- Joins a monitor post to the structure of a cart.
- Datum: the post's axis, on the flat steel sheet where this part stands.
- Above: a steel box tube, 90 mm wide and 40 mm deep with a 2 mm wall, joined for good.
- Below: the 2 mm sheet over a 10 mm aluminium plate with four M6 threads, at ±59 mm across and ±14 mm in depth. Screws are M6 x 20 cap screws, driven from above.
- Room: screw heads begin 27 mm in front of the axis; an upright flange stands 30 mm behind it.
- Load: a push of 85 N in any direction, 540 mm up, while the monitor's 42 N hang up to 345 mm from the axis: together 60 N m.
- Indoors, inside a housing; 100 a year.

The hardest case is a push from the front or rear, because the screws are only 28 mm apart in that direction. Tilting about the foot's edge, 39 mm from the far pair, 60 N m pulls each of those two screws with about 770 N.

Each screw sits 14 mm outside the tube's wall. In a plate 50 mm deep and 6 mm thick, 770 N x 14 mm on 300 mm³ gives 36 MPa, far below the yield of S235. With 6 mm of plate and 2 mm of sheet, an M6 x 20 screw still has 12 mm left, enough to fill the aluminium's full 10 mm of thread.

The outline is 140 x 50 mm. Its depth fits between the screw heads in front and the flange behind. Its length leaves 11 mm from each screw to the edge, and 9 mm between screw head and tube for the weld.

Mild steel welds to the tube. The plate is laser cut with 6.6 mm holes and a 16 mm hole in the middle, then powder coated together with the post.

The part in FreeCAD (millimetres):

```python
"""Post foot."""

import FreeCAD as App
import Part
from FreeCAD import Vector

Z = Vector(0, 0, 1)
SIDES = (-1, 1)
FAR = 400  # reach of a cut that goes right through


def grid(dx, dy, x=0, y=0):
    """The corners of a pattern dx by dy about (x, y)."""
    return [(x + i * dx / 2, y + j * dy / 2) for j in SIDES for i in SIDES]


CLEAR = {3: 3.4, 4: 4.5, 5: 5.5, 6: 6.6, 8: 9}  # ISO 273, medium
PLATE = 6
POST_FOOT = (140, 50)
POST_SCREWS = grid(118, 28)


def pierce(shape, points, d):
    """Holes along z, right through."""
    return shape.cut([Part.makeCylinder(d / 2, 2 * FAR, Vector(x, y, -FAR), Z) for x, y in points])


w, h = POST_FOOT
foot = Part.makeBox(w, h, PLATE, Vector(-w / 2, -h / 2, 0))
foot = foot.makeFillet(6, [e for e in foot.Edges if abs(e.BoundBox.ZLength - PLATE) < 0.01])
foot = pierce(foot, POST_SCREWS, CLEAR[6])
foot = pierce(foot, [(0, 0)], 16)

result = foot
Part.show(result)
```
